Everything that drives the band in a strapping machine hangs on this upright plate, whose front face is 15 mm behind the band's centre. The datum is the band's entry to the sealing head; from there the band line falls 17° to the right. Along and square to that line sit the drive roller's 22 mm hub (100, −28.3), its motor on four M5 screws ±20 mm around it, three M5 posts 44 mm left, right and below it, an M8 lever pivot (74, 16.7), an M6 roller axle (193.5, −13.8) and a band track on M4 screws (55, −5) and (140, −5). The track's back covers −9 to 1. The deck is 181.5 mm below the datum, with M6 screws 47 and 137 mm to the right and 27 mm behind the front face. The head's side wall ends 23 mm to the right, the outer wall begins at 188 mm, and a lid is 16 mm above. Band pull reaches 450 N; 1,500 yearly.

Roller, lever and track must stay in line with each other, so all their holes are in one plate: 5 mm S235, laser cut, with a 36 mm foot folded back along the deck, then zinc plated.

The band pulls the unit toward the head with 450 × cos 17° = 430 N, 152 mm above the deck. On the foot alone that would lift one screw with 430 × 152 / 90 = 726 N and bend the deck. So the upper left corner reaches out to the head's side wall and leans on it, close to the band's height.

The motor screws are countersunk. The upper two lie behind the band track, which must sit flat on the plate. A 26 mm hole clears the 22 mm hub.

The post holes are tapped M5 and the axle hole M6, so posts and axle are fitted from the front; a nut behind locks the axle. The right edge stands 1 mm inside the outer wall.

The model, in FreeCAD:

```python
"""Feed plate."""

import FreeCAD as App
import Part
from FreeCAD import Vector
from math import cos, radians, sin


def polar(r, angle):
    return r * cos(radians(angle)), r * sin(radians(angle))


LENGTH = 910
BODY_Z = 505
RAIL_T = 3
RAIL_INSET = 5
PANEL_T = 1.2
WALL_X = LENGTH / 2 - RAIL_INSET - RAIL_T
PLATE_T = 3
DECK_Z = BODY_Z + RAIL_T + PLATE_T
STRAP_T = 0.6
STRAP_Y = -25
GUIDE_ROLLER = (8.2, 27, 34, 27)
ROLLER_X = 439
HEAD_X = 215
CAM_Z = 580
ANVIL_Z = 120
CHEEK_X = 54
CHEEK_T = 12
FEED_X, FEED_Z, FEED_SLOPE, FEED_T = HEAD_X + 43, CAM_Z + ANVIL_Z - 7.5, 17, 5
GUIDE_BACK = 15
NIP = 100
DRIVE_D = 56
PINCH_D = 32
NIP_OPEN = 1
DRIVE_AT = (NIP, -(DRIVE_D + STRAP_T) / 2)
PINCH_AT = (NIP, DRIVE_AT[1] + (DRIVE_D + PINCH_D) / 2 + NIP_OPEN)
LEVER_PIVOT = 74
FEED_MOTOR_SCREWS = [(DRIVE_AT[0] + x, DRIVE_AT[1] + y) for x in (-20, 20) for y in (-20, 20)]
POSTS = [polar(44, a) for a in (180, 270, 0)]
TRACK_SCREWS = [(55, -5), (140, -5)]
ENTRY_W = -(GUIDE_ROLLER[1] + STRAP_T) / 2
ENTRY_AT = ((ROLLER_X - FEED_X - ENTRY_W * sin(radians(FEED_SLOPE))) / cos(radians(FEED_SLOPE)), ENTRY_W)
FEED_FEET = [(x, STRAP_Y + 42) for x in (305, 395)]


def shifted(points, by):
    return [(x + by[0], y + by[1]) for x, y in points]


def drill(body, face, d, points, depth):
    """Holes into a face whose z points out of the piece."""
    holes = []
    for x, y in points:
        hole = Part.makeCylinder(d / 2, depth, Vector(x, y, -depth))
        hole.Placement = face
        holes.append(hole)
    return body.cut(holes)


OUTSIDE = CHEEK_X + CHEEK_T

t, floor, right = FEED_T, DECK_Z - FEED_Z, WALL_X - PANEL_T - FEED_X - 1
pad = HEAD_X + OUTSIDE - FEED_X  # bears on the right cheek and takes the strap's pull

outline = [
    (30, floor + 2 * t), (160, floor + 2 * t), (right, -95), (right, -45),
    (90, 9), (pad, 9), (pad, -22), (30, -22),
]
wire = Part.makePolygon([Vector(x, 0, z) for x, z in outline + outline[:1]])
plate = Part.Face(wire).extrude(Vector(0, t, 0))

# A bend and its leg
bend_outer = shifted([polar(2 * t, 225)], (2 * t, 2 * t))[0]
bend_inner = shifted([polar(t, 225)], (2 * t, 2 * t))[0]


def section(y, z):
    return Vector(95 - 130 / 2, y, floor + z)


profile = Part.Wire([
    Part.Arc(section(0, 2 * t), section(*bend_outer), section(2 * t, 0)).toShape(),
    Part.LineSegment(section(2 * t, 0), section(t + 36, 0)).toShape(),
    Part.LineSegment(section(t + 36, 0), section(t + 36, t)).toShape(),
    Part.LineSegment(section(t + 36, t), section(2 * t, t)).toShape(),
    Part.Arc(section(2 * t, t), section(*bend_inner), section(t, 2 * t)).toShape(),
    Part.LineSegment(section(t, 2 * t), section(0, 2 * t)).toShape(),
])
flange = Part.Face(profile).extrude(Vector(130, 0, 0))
body = plate.fuse(flange).removeSplitter()

foot = App.Placement(Vector(-FEED_X, -STRAP_Y - GUIDE_BACK, floor + t), App.Rotation())
body = drill(body, foot, 6.6, FEED_FEET, t)

slope = App.Rotation(Vector(0, 1, 0), FEED_SLOPE)
front = App.Placement(Vector(0, 0, 0), slope * App.Rotation(Vector(1, 0, 0), 90))
body = drill(body, front, 26, [DRIVE_AT], t)
body = drill(body, front, 8.2, [(LEVER_PIVOT, PINCH_AT[1])], t)
body = drill(body, front, 6, [ENTRY_AT], t)
body = drill(body, front, 5, shifted(POSTS, DRIVE_AT), t)
body = drill(body, front, 4.5, TRACK_SCREWS, t)
body = drill(body, front, 5.5, FEED_MOTOR_SCREWS, t)
for x, y in FEED_MOTOR_SCREWS:
    countersink = Part.makeCone(11.2 / 2 - t, 11.2 / 2, t, Vector(x, y, -t))
    countersink.Placement = front
    body = body.cut(countersink)

result = body
Part.show(result)
```
